Drive a rubber track by its openings, 720 mm for each turn. The openings come every 60 mm, measured on the cords, which lie 9 mm outward of the track's inner face. Each is 34 mm long and 24 mm wide, and flares to 42 mm long over the 5 mm next to the inner face. Guide horns on both sides leave 29 mm for the wheel's body. It mounts on a hub with a 45 mm spigot and an 85 mm flange, which has six M8 threads evenly spaced on a 68 mm circle. Peak torque is 228 N m, either way, at up to 60 turns a minute. Grit and mud go round with the track, so it will wear and a dealer must be able to change it. 240 a year.

Travel of 720 mm at 60 mm pitch means twelve teeth. The cords then run at a radius of 114.6 mm, and the track's inner face rests on the body at 105.6 mm.

Strength hardly matters: if one tooth takes all 228 / 0.1146 = 1,990 N at the cord line, its root sees about 12 MPa. Wear decides, so it is a flat plate of 450 HB steel, laser-cut to final shape with no machining.

At 15 mm thick it has 4.5 mm each side in the opening and 7 mm to the horns. The teeth are 22 mm wide at the cords, in a 34 mm opening, and narrow to 10 mm at the tip, so they enter and leave freely. Roots have a 4 mm radius.

A 45.3 mm bore centres it, and six 9 mm holes take the screws. Six 42 mm holes save about 1 kg.

CAD program (build123d, mm):

```python
"""Sprocket."""

import math
from build123d import *

CLEAR = {3: 3.2, 4: 4.5, 5: 5.5, 6: 6.6, 8: 9, 10: 11}  # clearance holes
TRACK_PITCH = 60
CORD_H = 9
DRIVE_PCD = 68
TEETH, SPROCKET_T, SPROCKET_PILOT, TOOTH_H, TOOTH_ROOT_R = 12, 15, 45.3, 17, 4
TOOTH_WIDTHS = (26, 22, 10)  # at the root, the cord line and the tip
TURN_TRAVEL = TEETH * TRACK_PITCH
SPROCKET_R = TURN_TRAVEL / (2 * math.pi) - CORD_H
LIGHTENING_D, LIGHTENING_PCD, SPROCKET_SCREW, SPROCKET_SCREW_ANGLES = 42, 138, 8, range(30, 360, 60)


def polar(radius, angle):
    return Vector(radius * math.cos(math.radians(angle)), radius * math.sin(math.radians(angle)))


heights = (-CORD_H / 2, CORD_H, TOOTH_H)
flank = [(SPROCKET_R + h, w / 2) for h, w in zip(heights, TOOTH_WIDTHS)]
with BuildSketch() as tooth:
    with BuildLine():
        ThreePointArc(*flank)
        ThreePointArc(*[(x, -y) for x, y in flank])
        for x, y in (flank[0], flank[-1]):
            Line((x, y), (x, -y))
    make_face()
with BuildPart() as sprocket:
    with BuildSketch() as outline:
        Circle(SPROCKET_R)
        with PolarLocations(0, TEETH):
            add(tooth.sketch)
        fillet([v for v in outline.vertices() if abs(Vector(v).length - SPROCKET_R) < 0.01], TOOTH_ROOT_R)
        Circle(SPROCKET_PILOT / 2, mode=Mode.SUBTRACT)
        with PolarLocations(LIGHTENING_PCD / 2, 6):
            Circle(LIGHTENING_D / 2, mode=Mode.SUBTRACT)
        with Locations(*[polar(DRIVE_PCD / 2, a) for a in SPROCKET_SCREW_ANGLES]):
            Circle(CLEAR[SPROCKET_SCREW] / 2, mode=Mode.SUBTRACT)
    extrude(amount=SPROCKET_T)

result = sprocket.part
```
